Small hand-set slides position a welding torch, and each has a plate at either end that holds its guides; 160 plates are needed a year. Measured from the underside of the slide's base and its centre line, two hardened 10 mm m6 rods lie 20 mm up and 21 mm to each side, and a lead screw turns between them on 6.94 mm journals, its 10 mm shoulder, chamfered to 9 mm, bearing on the plate. The base is 64 mm wide and 8 mm thick, with M4 threads in its end 4 mm up and 22 mm to each side. Whatever the slide carries passes over the plate at 32 mm. The load is 100 N in any direction, amid spatter and dust.

The plate must hold the rods parallel and give the screw a bearing, with little load. It is milled from 8 mm aluminium 6061-T6, which is light at the end of a torch carrier and cuts quickly.

It is as wide as the base, 64 mm, and 30 mm high, so the moving part clears it by 2 mm. The rod seats are reamed to 9.97 mm and grip the rods by press fit, with no set screws. The middle hole is reamed to 7 mm as a plain bearing. The screw's shoulder presses on it with 100 N / 25 mm2 = 4 MPa, which bare aluminium bears at hand speed.

Two 4.5 mm holes meet the base's threads. A 7 mm screw head there still ends 0.5 mm above the underside.

The part in build123d (millimetres):

```python
"""Slide end, drawn lying flat: x across the slide from its centre line, y up from the base's underside."""

from build123d import *

CLEAR = {3: 3.4, 4: 4.5, 5: 5.5, 6: 6.6, 8: 9, 10: 11, 12: 13.5, 16: 17.5}
UP = (0, 0, 1)
LEFT = (-1, 0, 0)
RIGHT = (1, 0, 0)
BACK = (0, 1, 0)


def row_of(pitch, count, x=0, y=0):
    return [(x + (k - (count - 1) / 2) * pitch, y) for k in range(count)]


SLIDE_W = 64
SLIDE_T = 8
SLIDE_AXIS = 20
SLIDE_H = 32
SLIDE_SEAT_D = 9.97
SLIDE_ROD_Y = 21
SLIDE_JOURNAL = 7
SLIDE_END_SCREWS = row_of(44, 2, y=SLIDE_T / 2)


def face(x, y, z, out=UP, along=None):
    """A work plane that looks along out."""
    return Plane((x, y, z), along or (BACK if out in (LEFT, RIGHT) else RIGHT), out)


def level(z, out=UP):
    return face(0, 0, z, out)


def prism(corners, z0, z1, plane=Plane.XY, radius=0, mode=Mode.ADD):
    with BuildSketch(plane.offset(z0)) as outline:
        Polygon(*corners, align=None)
        if radius:
            fillet(outline.vertices(), radius)
    extrude(outline.sketch, z1 - z0, dir=plane.z_dir, mode=mode)


def oblong(x0, x1, y0, y1):
    return [(x0, y0), (x1, y0), (x1, y1), (x0, y1)]


def boss(d, z0, z1, points=((0, 0),), plane=Plane.XY, mode=Mode.ADD):
    with Locations(plane.offset(z0)), Locations(*points):
        Cylinder(d / 2, z1 - z0, align=(Align.CENTER, Align.CENTER, Align.MIN), mode=mode)


def holes(plane, points, d, depth):
    boss(d, -depth, 0, points, plane, Mode.SUBTRACT)


with BuildPart() as end:
    prism(oblong(-SLIDE_W / 2, SLIDE_W / 2, 0, SLIDE_H - 2), 0, SLIDE_T, radius=2)
    holes(level(SLIDE_T), row_of(2 * SLIDE_ROD_Y, 2, y=SLIDE_AXIS), SLIDE_SEAT_D, SLIDE_T)
    holes(level(SLIDE_T), [(0, SLIDE_AXIS)], SLIDE_JOURNAL, SLIDE_T)
    holes(level(SLIDE_T), SLIDE_END_SCREWS, CLEAR[4], SLIDE_T)

result = end.part
```
